A cat toy's body hangs from its wheel axle and must stay head up. This ballast keeps its centre of mass low. Datum: the axle, x tailward, y up; z = 0 in the body's mid-plane. In mm.

- At least 11 g, as low as possible.
- Body wall, inside, through (-20.9, -8.9), (-19, -12.8), (-15.9, -16.4), (-8.7, -18.8), (0, -20.1), (13.4, -21.9), (19.2, -21.2), (20.2, -12.3), (21.8, -8.8); it rounds in toward the sides.
- Motor block in the middle: x ±11.9 at y -10, widening to ±12.5 at y -6.6, rounded below, bottom at y -15.2. A moulding gate stands out slightly under its centre. Toward the head a wire trough juts from the block to x -15.3, with its underside at y -6.25.
- Screw bosses, 3.6 to 3.8 across, cross at (±15.6, -9.75). Their collars end at z ±4.8 and can hold the ballast.
- It mustn't rattle loose in a 0.8 m drop.
- 60,000 a year.

The free room is a U under and beside the motor block, so the weight is a U too. Zinc is dense, and die casting gives this shape with its holes in one shot: about 205 mm² x 9.4 mm x 6.7 g/cm³ = 12.9 g.

The outline follows the body wall, and the inner face keeps 0.25 mm from the motor block. A round relief under the middle clears the block's gate. Two holes, 4.05 mm at their narrowest, slip over the screw bosses. The piece is 9.4 mm thick, so the boss collars hold it with 0.1 mm to spare on each side, and it needs no fastener of its own.

The die parts at the middle of the thickness, and all walls have 2° of draft from there. The long edges are chamfered by 0.5 mm where the body rounds in. A small cored hole breaks up the thick corner toward the tail.

The part in FreeCAD (millimetres):

```python
"""Keel weight."""

import math
import FreeCAD as App
import Part
from FreeCAD import Vector


def polar(r, angle, about=(0, 0)):
    return about[0] + r * math.cos(math.radians(angle)), about[1] + r * math.sin(math.radians(angle))


BOSS_D = 3.6
BODY_SCREW_R, BODY_SCREW_ANGLES = 18.4, (74, 160, 212, 328)
BODY_SCREWS = [polar(BODY_SCREW_R, a) for a in BODY_SCREW_ANGLES]
KEEL_SCREWS = BODY_SCREWS[2:]
MOTOR_D = 10
MOTOR_FLATS = 8
MOTOR_AT = (-5.6, -10)
BASE_TOP, BASE_WALL, BASE_CORNER_X = -4.9, 1.2, 12
KEEL_HALF, KEEL_DRAFT, KEEL_CORE_AT = 4.7, 2, (12.6, -16.8)
KEEL_CHAMFER, KEEL_GAP = 0.5, 0.25  # the chamfer clears the body's shoulder, the gap the motor block
KEEL_RELIEF_AT = (0, -12)  # clears the motor block's gate
KEEL_OUTLINE = ((-20.4, -6.6), (-18.6, -11.5), (-15.0, -15.9), (-10.9, -17.9), (0, -19.4), (12.8, -21.1), (17.1, -19.5), (18.0, -13.8), (21.3, -6.6))


def tan(angle):
    return math.tan(math.radians(angle))


def keel_section(inset, radius, z):
    """The keel's outline, moved inward by inset, with its corners rounded."""
    points = [Vector(x, y, z) for x, y in KEEL_OUTLINE]
    ways = [(b - a).normalize() for a, b in zip(points, points[1:] + points[:1])]
    corners = []
    for k, point in enumerate(points):
        u, v = ways[k - 1], ways[k]
        m, n = Vector(-u.y, u.x, 0), Vector(-v.y, v.x, 0)
        p = point + (m + n) * (inset / (1 + m.dot(n)))
        turn = u.cross(v).z
        if abs(turn) < 0.01:  # almost straight
            corners.append([p])
            continue
        r = radius if turn > 0 else max(inset, 0.05)  # the hollow corner opens with the draft
        half = math.acos(u.dot(v)) / 2
        reach = r * math.tan(half)
        middle = p + (v - u).normalize() * (r / math.cos(half) - r)
        corners.append([p - u * reach, middle, p + v * reach])
    edges = []
    for corner, following in zip(corners, corners[1:] + corners[:1]):
        if len(corner) == 3:
            edges.append(Part.Arc(*corner).toShape())
        edges.append(Part.LineSegment(corner[-1], following[0]).toShape())
    return Part.Wire(edges)


def base_section(more, z):
    """The block round both motors, up to its top corners."""
    x, y = -MOTOR_AT[0], MOTOR_AT[1]
    r, s = MOTOR_D / 2 + BASE_WALL, 0.8
    corner = (BASE_CORNER_X, BASE_TOP)
    dx, dy = corner[0] - x, corner[1] - y
    way = math.degrees(math.atan2(dy, dx) - math.acos((r - s) / math.hypot(dx, dy)))
    bottom = y - MOTOR_FLATS / 2 - BASE_WALL - more
    start = math.degrees(math.asin((bottom - y) / (r + more)))
    points = [polar(r + more, angle, (x, y)) for angle in (start, (start + way) / 2, way)]
    points.append(polar(s + more, way, corner))
    a, b, c, d = [Vector(px, py, z) for px, py in points]
    e, f, g, h = [Vector(-px, py, z) for px, py in points]
    return Part.Wire([
        Part.LineSegment(e, a).toShape(),
        Part.Arc(a, b, c).toShape(),
        Part.LineSegment(c, d).toShape(),
        Part.LineSegment(d, h).toShape(),
        Part.LineSegment(h, g).toShape(),
        Part.Arc(g, f, e).toShape(),
    ])


shoulder = KEEL_HALF - KEEL_CHAMFER * math.cos(math.radians(KEEL_DRAFT))
keel = Part.makeLoft([
    keel_section(0, 1.5, 0),
    keel_section(shoulder * tan(KEEL_DRAFT), 1.5, shoulder),
    keel_section(KEEL_HALF * tan(KEEL_DRAFT) + KEEL_CHAMFER, 1.5 - KEEL_CHAMFER, KEEL_HALF),
], True, True)

base = Part.makeLoft([base_section(KEEL_GAP, 0), base_section(KEEL_GAP + KEEL_HALF * tan(KEEL_DRAFT), KEEL_HALF)], True, True)
keel = keel.cut(base)
for at, d in (*((at, BOSS_D + 0.45) for at in KEEL_SCREWS), (KEEL_CORE_AT, 2), (KEEL_RELIEF_AT, 8)):
    keel = keel.cut(Part.makeCone(d / 2, d / 2 + KEEL_HALF * tan(KEEL_DRAFT), KEEL_HALF, Vector(*at, 0)))
keel = keel.fuse(keel.mirror(Vector(0, 0, 0), Vector(0, 0, 1)))

result = keel
Part.show(result)
```
